The cook rinses the station with a spray gun and hangs it up with one wet hand. Design what holds it.

The gun weighs 0.42 kg. Its barrel is Ø24 for 45 mm below a Ø32 collar. Set the datum on the barrel's axis at the collar's underside. The tower's flat front face lies 17 mm behind that axis. The gun must lift out upward and also snap out forward. It must not rattle or drop when the station is rolled. Hot water, detergent and grease reach it every day. One per station, 300 a year.

A plain U-shaped spring clip suits a barrel that may leave upward or forward. Its sides stand 23.6 mm apart inside, slightly closer than the 24 mm barrel, so they always press on it. The gun's collar rests on the clip's top edge and takes the weight.

In front the jaws close to about 21.5 mm and then flare to 26.5 mm to lead the barrel in. Snapping through opens each jaw by 1.25 mm over about 25.6 mm of length. The stress is 1.5 × 193,000 × 0.8 × 1.25 / 25.6² ≈ 440 MPa. Soft 304 would stay bent, so the strip is 0.8 mm spring-hard 301.

It is laser-cut and formed over a mandrel with 3.2 mm radii. The flat back reaches the tower's face and gives a seat for welding. At 37 mm high, the clip holds most of the barrel and keeps the gun upright.

The part in FreeCAD (millimetres):

```python
"""Gun holder. A spring clip, a little closer than the gun's barrel."""

import math
import FreeCAD as App
import Part
from FreeCAD import Vector


def outline(points):
    """A face through corners (u, v, radius), rounded where the radius is not 0."""
    ends, edges = [], []
    for k, point in enumerate(points):
        p, before, after = (Vector(q[0], q[1], 0) for q in (point, points[k - 1], points[(k + 1) % len(points)]))
        if not point[2]:
            ends.append((p, p))
            continue
        a, b = (before - p).normalize(), (after - p).normalize()
        half = a.getAngle(b) / 2
        reach = point[2] / math.tan(half)
        ends.append((p + a * reach, p + b * reach))
        middle = p + (a + b).normalize() * (point[2] / math.sin(half) - point[2])
        edges.append(Part.Arc(ends[-1][0], middle, ends[-1][1]).toShape())
    edges += [Part.makeLine(ends[k - 1][1], ends[k][0]) for k in range(len(ends))]
    return Part.Face(Part.Wire(Part.sortEdges(edges)[0]))


def strip(path, t):
    """The section of folded sheet. The metal lies left of the path; a corner's third number is its inside radius, t if left off."""
    near, far = [], []
    for k, point in enumerate(path):
        p = Vector(point[0], point[1], 0)
        corners = [Vector(q[0], q[1], 0) for q in path[max(k - 1, 0):k + 2]]
        ways = [(b - a).normalize() for a, b in zip(corners, corners[1:])]
        first, last = ways[0], ways[-1]
        q = p + Vector(-first.y - last.y, first.x + last.x, 0) * (t / (1 + first.dot(last)))
        r = point[2] if len(point) > 2 else t
        radii = (0, 0) if len(ways) == 1 else (r + t, r) if first.cross(last).z > 0 else (r, r + t)
        near.append((p.x, p.y, radii[0]))
        far.append((q.x, q.y, radii[1]))
    return outline(near + far[::-1])


jaw = [(14, -15), (11.4, -9, 3.2), (12.6, -3, 3.2), (12.6, 17, 3.2)]
section = strip(jaw + [(-x, *rest) for x, *rest in jaw[::-1]], 0.8)
holder = section.translated(Vector(0, 0, -37)).extrude(Vector(0, 0, 37))

result = holder
Part.show(result)
```
